After winding, each slot of a servo motor's stator holds two coils of different phases on a 540 V supply; they must be kept apart and kept out of the rotor's gap. Seen from the shaft's axis, the slot's mouth is 3 mm wide, the liner's lips slant from radius 31.6 at 1.65 mm off the slot's middle to 32.4 at 4.28 mm, the coils start at radius 33 with 2.6 mm between them, and the liner's floor is at 43.75. The coils are 113.6 mm long over their end turns, the part can only enter from the end, and 60,000 a year are used.

One T-shaped strip does both jobs. Its head closes the slot and its web stands between the coils. The section never changes, so I have it extruded as a profile in glass-filled PBT and cut to length, with no mould for each stack length.

The head is about 8.2 mm wide and follows the slant of the liner's lips, so it overlaps them and can't fall through the mouth. It ends at radius 32.9, just short of the coils. The web is 1 mm thick in a 2.6 mm gap, which leaves 0.8 mm a side for wires that bulge, and it stops 0.1 mm above the floor.

At 114 mm it is slightly longer than the coils, so their end turns are parted too. Varnish fixes it afterwards.

The model, in build123d:

```python
"""Slot wedge."""

from math import cos, dist, hypot, radians, tan
from build123d import *

TEETH, TOOTH_W, SLOT_MOUTH, SLOT_TOP, SLOT_FLOOR = 12, 7.5, 3, 32, 44.25
LINER_T = 0.5
LINER_LIP = 1.8
WEDGE_WEB = 1
WEDGE_L = 114
WEDGE_PLAY = 0.1
COIL_FROM = 33
HALF_SLOT = 180 / TEETH


def outline(points, plane=Plane.XY):
    """A closed sketch through (u, v) or (u, v, corner radius)."""
    with BuildSketch(plane) as sketch:
        with BuildLine():
            Polyline(*[p[:2] for p in points], close=True)
        make_face()
        for radius in sorted({p[2] for p in points if len(p) == 3}):
            corners = sketch.vertices()
            fillet([min(corners, key=lambda v: dist((v.X, v.Y), p[:2])) for p in points if p[2:] == (radius,)], radius)
    return sketch.sketch


def slot_half_width(u, inset=0):
    """Half the width of a slot at u from the axis, between its parallel-sided teeth."""
    return u * tan(radians(HALF_SLOT)) - (TOOTH_W / 2 + inset) / cos(radians(HALF_SLOT))


def under_tip(v, inset=0):
    """How far from the axis the slanted underside of a tooth's tip lies, at v from the slot's middle."""
    slope = 1 / (slot_half_width(SLOT_TOP) - SLOT_MOUTH / 2)
    return SLOT_TOP - 1 + (v - SLOT_MOUTH / 2) * slope + inset * hypot(1, slope)


def tip_corner(inset):
    """Where that underside meets the tooth's flank."""
    slope = under_tip(1) - under_tip(0)
    u = under_tip(slot_half_width(0, inset), inset) / (1 - slope * tan(radians(HALF_SLOT)))
    return u, slot_half_width(u, inset)


def lip_end():
    """The inner corner of the liner's square-cut edge."""
    slope = under_tip(1) - under_tip(0)
    v = LINER_LIP - LINER_T * slope / hypot(1, slope)
    return under_tip(v, LINER_T), v


def wedge_section():
    """Its head laps the liner's lips and shuts the slot; its web parts the two phases, out to their end turns."""
    edge, back, web = tip_corner(LINER_T)[1] - 2 * WEDGE_PLAY, COIL_FROM - WEDGE_PLAY, WEDGE_WEB / 2
    half = [lip_end(), (under_tip(edge, LINER_T), edge), (back, edge), (back, web, 0.5), (SLOT_FLOOR - LINER_T - WEDGE_PLAY, web)]
    return outline(half + [(u, -v, *r) for u, v, *r in half[::-1]])


with BuildPart() as wedge:
    extrude(wedge_section(), WEDGE_L / 2, both=True)

result = wedge.part
```
